Design the body of a small electric gripper that holds a marker. Datum: the robot's tool face, z outward; the fingers open along x.

- It fits over an 81.9 mm disc, 8 mm high, with four radial M3 threads at z = 4 and 22.5°, 97.5°, 202.5° and 292.5°. An O-ring of 1 mm cord seals there. The disc's hollow, 66 mm across, begins at z = 5.5.
- Stepper: 42 mm square, 25 long, pilot 22 × 2, four M3 on a 31 mm square, M4 screw on the axis reaching z = 60, with an 8 × 2 lip seal.
- A board, 17.5 × 45 mm, lies beside the motor from x = 21.5, on two M2.5 screws at x = 25.5, y = ±18.5. Its outer corners are cut off, from x = 30, y = ±22.5 to x = 39, y = ±11.
- A block, 23.92 (x) × 17 × 14.5 mm, slides on the screw from z = 35.8 to 60 and must not tilt in x.
- Links 12.8 mm thick turn on 5 mm pins, 50 long, at x = ±22, z = 47 and x = ±36, z = 41.
- A stop plate lies at z = 60 on two M3 at y = ±19.

The block pulls with up to 240 N. 150 a year, splash-proof motor room.

Everything round the motor must line up with the pivots, so the body is one piece of 6061: turned from bar, then milled from three sides. The four screw holes round its neck are drilled on an indexing head.

The motor's back has to clear the disc's hollow, so it ends at z = 6 and its front sits under a deck at z = 31. The deck is 4 mm thick and takes the pilot and lip seal. Below it a room of 79.4 × 49 mm holds motor and board side by side. Flats 54 mm apart leave 2.5 mm of wall there.

Above the deck a 13 mm slot guides the links with 0.1 mm a side. The pins are pressed into 18.5 mm of metal on each side of the slot. The block runs in a way 24 mm wide, 0.04 mm a side, so a push on one finger doesn't bend the screw. The way is 26 mm long in y, which keeps its corner radii clear of the block.

A chamfer at the mouth houses the O-ring, and the odd screw angle allows only one position. The mouth is 8.5 mm deep, so that the body meets the tool face and never lands on the disc. At 8 mm, just the disc's height, and with ±0.2 mm on each, it could stand 0.4 mm off, and about 0.25 mm already takes all the squeeze off the O-ring. At 8.5 mm the same tolerances still leave 0.1 mm over the disc.

The model, in CadQuery:

```python
"""Palm."""

import math
import cadquery as cq

PRESS = 0.01  # on the diameter, round a pressed pin
PITCH = {2.5: 0.45, 3: 0.5}
CLEAR = {3: 3.4}
CAP_HEAD = {3: 5.5}  # ISO 4762
SUNK_HEAD = 2.24  # ISO 10642, in thread diameters
SCREW_SUNK = 0.3  # below a curved face
COUPLING_D = 82
COUPLING_T = 8
PALM_MOUTH = 8.5  # deeper than the coupling is high, so that the palm seats on the tool face
PALM_GLAND = 1.4
PALM_SCREWS = (22.5, 97.5, 202.5, 292.5)  # one is out of step, so that the palm goes on one way only
PALM_NECK, PALM_D, PALM_CROWN, PALM_FLATS = 88, 94, 56, 54
PALM_Z = (12, 22, 43, 60)  # end of the neck, start and end of the belly, crown
PALM_ROOM, PALM_ROOM_R, PALM_DECK, PALM_FLOOR = (79.4, 49), 17, 31, 35
STEPPER_PILOT = 22
STEPPER_HOLES = 31
PILOT_ROOM, SCREW_SEAL = 2.2, (8, 2)  # in the deck: the motor's pilot, then a lip seal on the lead screw's plain neck
LINK_SLOT = 13
PIN_D = 5
DRIVE_PIVOT, GUIDE_PIVOT = (22, 47), (36, 41)
BLOCK_WAY, BLOCK_WAY_R = (24, 26), 4.2  # guides the block, so that a push on one finger leaves the lead screw straight
STOP_SCREWS = 38
GRIP_BOARD_HOLES, GRIP_BOARD_X = ((22.5, -18.5), (22.5, 18.5)), 3  # its holes, and where its origin lies in the palm


def half_section(*corners):
    """A profile in xz through (r, z) or (r, z, edge): a chamfer, or a radius if edge is negative."""
    profile = cq.Workplane("XZ").moveTo(*corners[0])
    for before, corner, after in zip(corners, corners[1:], corners[2:]):
        at, edge = cq.Vector(*corner[:2]), corner[2] if len(corner) > 2 else 0
        if not edge:
            profile = profile.lineTo(at.x, at.y)
            continue
        back = (cq.Vector(*before[:2]) - at).normalized()
        on = (cq.Vector(*after[:2]) - at).normalized()
        half = math.acos(back.dot(on)) / 2
        reach = edge if edge > 0 else -edge / math.tan(half)
        start, end = at + back * reach, at + on * reach
        profile = profile.lineTo(start.x, start.y)
        if edge > 0:
            profile = profile.lineTo(end.x, end.y)
        else:
            middle = at + (back + on).normalized() * (edge - edge / math.sin(half))
            profile = profile.threePointArc((middle.x, middle.y), (end.x, end.y))
    return profile.lineTo(*corners[-1]).close()


def tapped_hole(d, depth):
    """A blind tapped hole, with its mouth at the origin and z pointing out of it."""
    drill = d - PITCH[d]
    drill_depth = depth + 2 * PITCH[d]
    return (
        cq.Workplane("XZ")
        .polyline([(0, 0), (d / 2, 0), (d / 2, -depth), (drill / 2, -depth),
                   (drill / 2, -drill_depth), (0, -drill_depth - 0.3 * drill)])
        .close()
        .revolve(360, (0, 0, 0), (0, 1, 0))
        .val()
    )


def palm_blank():
    neck, belly, shoulder, crown = PALM_Z
    return half_section(
        (0, PALM_MOUTH), (COUPLING_D / 2, PALM_MOUTH), (COUPLING_D / 2, 0, PALM_GLAND), (PALM_NECK / 2, 0, 0.2), (PALM_NECK / 2, neck, -10),
        (PALM_D / 2, belly, -15), (PALM_D / 2, shoulder, -10), (PALM_CROWN / 2, crown, -8), (0, crown),
    ).revolve(360, (0, 0, 0), (0, 1, 0))


def make_palm():
    crown = PALM_Z[-1]
    on_crown = cq.Workplane("XY", origin=(0, 0, crown))
    under_deck = cq.Workplane(cq.Plane((0, 0, PALM_DECK), (1, 0, 0), (0, 0, -1)))

    flats = (
        cq.Workplane("XY", origin=(0, 0, PALM_Z[0]))
        .pushPoints([(0, -(PALM_FLATS + 30) / 2), (0, (PALM_FLATS + 30) / 2)])
        .rect(PALM_D, 30)
        .extrude(crown)
    )
    floor = cq.Workplane("XY", origin=(0, 0, PALM_FLOOR))
    link_slot = floor.rect(PALM_D + 2, LINK_SLOT).extrude(crown)
    block_way = floor.rect(*BLOCK_WAY).extrude(crown).edges("|Z").fillet(BLOCK_WAY_R)
    room = cq.Workplane("XY").rect(*PALM_ROOM).extrude(PALM_DECK).edges("|Z").fillet(PALM_ROOM_R)
    palm = palm_blank().cut(flats).cut(link_slot.union(block_way)).cut(room)

    # countersunk screws into the coupling
    r, sunk = CLEAR[3] / 2, SUNK_HEAD * 3 / 2 + SCREW_SUNK
    face, inside = PALM_NECK / 2, COUPLING_D / 2 - 0.5
    screw = (
        cq.Workplane("XY", origin=(0, 0, COUPLING_T / 2))
        .polyline([(face + 0.05, 0), (face + 0.05, sunk + 0.05), (face + r - sunk, r), (inside, r), (inside, 0)])
        .close()
        .revolve(360, (0, 0, 0), (1, 0, 0))
    )
    for angle in PALM_SCREWS:
        palm = palm.cut(screw.rotate((0, 0, 0), (0, 0, 1), angle))

    # the motor's screws, then its pilot and the seal
    palm = (
        palm.copyWorkplane(on_crown)
        .rarray(STEPPER_HOLES, STEPPER_HOLES, 2, 2)
        .cboreHole(CLEAR[3], CAP_HEAD[3] + 0.5, crown - PALM_FLOOR, depth=crown - PALM_DECK)
    )
    palm = (
        palm.copyWorkplane(under_deck)
        .pushPoints([(0, 0)])
        .cboreHole(SCREW_SEAL[0], STEPPER_PILOT + 0.5, PILOT_ROOM, depth=PALM_FLOOR - PALM_DECK)
    )

    # tapped holes for the board and the stop
    board_hole, stop_hole = tapped_hole(2.5, 6.5), tapped_hole(3, 7.5)
    palm = (
        palm.copyWorkplane(under_deck)
        .pushPoints([(GRIP_BOARD_X + x, y) for x, y in GRIP_BOARD_HOLES])
        .cutEach(lambda loc: board_hole.moved(loc), True)
    )
    palm = (
        palm.copyWorkplane(on_crown)
        .pushPoints([(0, STOP_SCREWS / 2), (0, -STOP_SCREWS / 2)])
        .cutEach(lambda loc: stop_hole.moved(loc), True)
    )

    pivots = (
        cq.Workplane("XZ")
        .pushPoints([(side * x, z) for side in (1, -1) for x, z in (DRIVE_PIVOT, GUIDE_PIVOT)])
        .circle((PIN_D - PRESS) / 2)
        .extrude(PALM_FLATS, both=True)
    )
    return palm.cut(pivots)


result = make_palm()
```
